This is the core of a cutter drum that scrapes walls at 3,050 rpm. Take the drum's middle as datum.

A turned journal is welded into each end. Its spigot is 19.47 mm in diameter and 25 mm long, and its shoulder sits 214 mm from the middle. The bearings beyond are 505 mm apart.

Eight 4 mm carrier plates with 25.2 mm bores slide on and are welded, in pairs 40 mm apart centred at 56 and 168 mm to each side. With their cutters they weigh about 4 kg.

The drive can put in 6.5 N m, and the wall pushes with 60 N at mid-length. The drum is ground and balanced after welding, and it works in damp dust. 300 a year.

The carriers' bores ask for 25 mm outside, and the journals' shoulders for a length of 428 mm. Precision steel tube, 25 x 19 mm in S355, is sawn to that length and welds readily to journals and carriers.

Strength is no issue: 60 N over a 505 mm span bends it with 7.6 N m, or 7.4 MPa. Stiffness matters more at this speed. Under the drum's own weight of about 4.5 kg it sags 0.028 mm, which puts its whirling speed near 6,400 rpm, twice the running speed.

Drawn tube is not accurate enough inside to centre a journal. Each end is therefore reamed to 19.5 mm, 27 mm deep. That leaves 0.03 mm round the spigot's diameter and 2 mm beyond its tip. The finished drum is blackened as one piece.

CAD program (FreeCAD, mm):

```python
"""Drum tube. It runs along z from one end at z = 0; the drum's middle is at z = 214."""

import FreeCAD as App
import Part
from FreeCAD import Vector

# bore, d, length: a tube, or a plain cylinder where the bore is 0
DRUM_TUBE, DRUM_TUBE_SEAT = (19, 25, 428), (0, 19.5, 27)  # its ends are reamed for the journals


def sleeve(ring):
    bore, d, length = ring
    part = Part.makeCylinder(d / 2, length)
    if bore:
        part = part.cut(Part.makeCylinder(bore / 2, length))
    return part


drum = sleeve(DRUM_TUBE)
seat = sleeve(DRUM_TUBE_SEAT)
for z in (0, DRUM_TUBE[2] - DRUM_TUBE_SEAT[2]):
    drum = drum.cut(seat.translated(Vector(0, 0, z)))

result = drum
Part.show(result)
```
